- Stiffens one side of the open fork at the end of a robot's box-section link. Distances are from the fork's pivot.
- The fork's side plate is 8 mm steel. At its narrowest it has a 55 mm radius round the pivot, widening to 150 mm at 194 mm. It stays flat to 400 mm.
- A bearing boss, 86 mm across, stands on the plate's inner face at the pivot.
- A bulkhead, cut to suit, crosses the link from 194 to 200 mm. Beyond it two webs close the box, 140 mm apart.
- Inward there are 32 mm free before the hub that turns in the fork.
- Each quarter turn of the robot pushes this side of the fork sideways with up to 1.2 kN at the pivot, first one way, then the other, for 9 million cycles.
- Needed: 800 a year.

At the fork's root 1.2 kN acts on a 200 mm lever: 240 N m, to and fro. The 8 mm plate alone has a section modulus of 150 × 8² / 6 = 1,600 mm³ and would see ±150 MPa, far beyond what a weld stands for 9 million cycles. With 12 mm more, welded on, 138 × 20² / 6 = 9,200 mm³ brings it to ±26 MPa: a range of 52, against about 58 for the welds.

The piece is laser-cut from S235 plate. It follows the fork's 55 mm radius and widens to 138 mm, which leaves 1 mm to each web. An 86.3 mm hole drops over the boss.

It does not stop at the bulkhead, where the bending is greatest. It runs on to 260 mm, 60 mm into the closed box, so the load passes over gradually.

The free face's edge is broken by 0.3 mm, so that it doesn't cut hands. The welds round the root remain the place to watch for cracks.

The part in build123d (millimetres):

```python
"""Foot doubler."""

import math
from build123d import *

SHEET_EDGE = 0.3
LINK_FOOT_R = 55
SIDE_T = 8
FORK_Y = 100
EAR_Y = 80
BOX_START = 200
BULKHEAD_T = 6
DOUBLER_W, DOUBLER_LAP = 138, 60  # a fork's doubler runs on so far into the box, between the webs
BOSS_D = 86
DOUBLER_HOLE = BOSS_D + 0.3
UP, DOWN, FAR, NEAR, FRONT, REAR = (Vector(v) for v in ((0, 0, 1), (0, 0, -1), (0, 1, 0), (0, -1, 0), (1, 0, 0), (-1, 0, 0)))


def side(y):
    """The plane of a side view: the sketch's x and y are the part's x and z; the link's box lies toward -z."""
    return Plane.XZ.offset(-y)


def wrapped(circles):
    """The face that a taut band makes round circles (x, y, radius), clockwise."""
    runs, edges = [], []
    for (x0, y0, r0), (x1, y1, r1) in zip(circles, circles[1:] + circles[:1]):
        span = Vector(x1 - x0, y1 - y0)
        out = span.normalized().rotate(Axis.Z, math.degrees(math.acos((r0 - r1) / span.length)))
        runs.append((Vector(x0, y0) + out * r0, Vector(x1, y1) + out * r1))
    for (start, end), (following, _) in zip(runs, runs[1:] + runs[:1]):
        edges.append(Edge.make_line(start, end))
        if (following - end).length > 1e-6:
            edges.append(Edge.make_tangent_arc(end, end - start, following))
    return Face(Wire(edges))


def slab(face, y0, y1, mode=Mode.ADD):
    extrude(side(y0) * face, amount=y1 - y0, dir=FAR, mode=mode)


def peg(start, way, d, length, mode=Mode.ADD):
    add(Solid.make_cylinder(d / 2, length, Plane(start, z_dir=way)), mode=mode)


def ear_outline(r, lap):
    half, root, end = DOUBLER_W / 2, BULKHEAD_T - BOX_START, -BOX_START - lap
    return wrapped([(0, 0, r), (half, root, 0), (half, end, 0), (-half, end, 0), (-half, root, 0)])


r = LINK_FOOT_R
lap = DOUBLER_LAP
edge = SHEET_EDGE

with BuildPart() as ear:
    slab(ear_outline(r, lap), EAR_Y, FORK_Y - SIDE_T)
    if edge:
        chamfer(ear.faces().sort_by(Axis.Y)[0].edges(), edge)
    peg((0, 0, 0), FAR, DOUBLER_HOLE, FORK_Y, Mode.SUBTRACT)

result = ear.part
```
